- Carries the rotor of an open motor that runs wet in salt water, under a drone's propeller.
- Datum: the motor's mounting face, z up. The hull rises to z = 1 below the shaft.
- Two bearings, 4 mm bore, at z 4.2 to 8.2 and 27.5 to 31.5.
- Below the lower one a 0.5 mm shim and a DIN 6799 clip, size 3.2, 0.6 mm thick, hold the rotor down.
- Rotor: bore 3.98 mm from z 32 to 36.9, pressed on; two M3 set screws face each other at z 34.2.
- 17 N of thrust pulls the rotor upward, at up to 7,200 rpm. Magnets and propeller both sit on the rotor, so the motor's torque bypasses the shaft. The rotor must stay in balance.
- 12,000 a year.

Salt water reaches all of this shaft, so I take 316 stainless. Thrust hardly stresses it: 17 N over the 8 mm² left in the clip's groove is 2 MPa. The fits matter more, so it is turned and then ground to 4 mm. That suits the bearings and gives 0.02 mm of press in the rotor.

It runs from z 2.1 to 36.7. That leaves 1.1 mm over the hull and 0.2 mm at the end of the rotor's bore, so it bottoms on neither.

The clip's groove is 3.2 mm across and 0.65 mm wide, right under the shim. Thrust passes from the clip through shim and bearing.

A press alone could creep upward under thrust and vibration. Each set screw therefore gets a flat, 0.4 mm deep and 3.4 mm long. There are two, opposite each other, because a single one would put the rotor out of balance. Both flats stop short of the end and leave a full round there. The ends are chamfered 0.3 mm for pressing in.

The model, in build123d:

```python
"""Motor shaft."""

from build123d import *

SHAFT_D = 4
SHIM_T = 0.5
LOWER_BEARING_Z = 4.2
SET_SCREW_Z = 34.2
SET_SCREW_ANGLES = (0, 180)  # holes, screws and flats stand opposite each other and keep the rotor in balance
SHAFT_Z, SHAFT_TOP, SHAFT_FLAT, SHAFT_FLAT_L, CLIP_GROOVE, CLIP_T = 2.1, 36.7, 0.4, 3.4, 3.2, 0.6


def turned(*profile):
    """A solid of revolution about z, from (radius, z) corners."""
    return Solid.revolve(Face(Wire.make_polygon([(r, 0, z) for r, z in profile])), 360, Axis.Z)


CLIP_Z = LOWER_BEARING_Z - SHIM_T - CLIP_T

r, groove = SHAFT_D / 2, CLIP_GROOVE / 2
with BuildPart() as shaft:
    add(turned((0, SHAFT_Z), (r - 0.3, SHAFT_Z), (r, SHAFT_Z + 0.3), (r, CLIP_Z - 0.05), (groove, CLIP_Z - 0.05), (groove, CLIP_Z + CLIP_T), (r, CLIP_Z + CLIP_T), (r, SHAFT_TOP - 0.3), (r - 0.3, SHAFT_TOP), (0, SHAFT_TOP)))
    with Locations((0, 0, SET_SCREW_Z)), PolarLocations(r - SHAFT_FLAT, len(SET_SCREW_ANGLES)):
        Box(1, SHAFT_D, SHAFT_FLAT_L, align=(Align.MIN, Align.CENTER, Align.CENTER), mode=Mode.SUBTRACT)

result = shaft.part
```
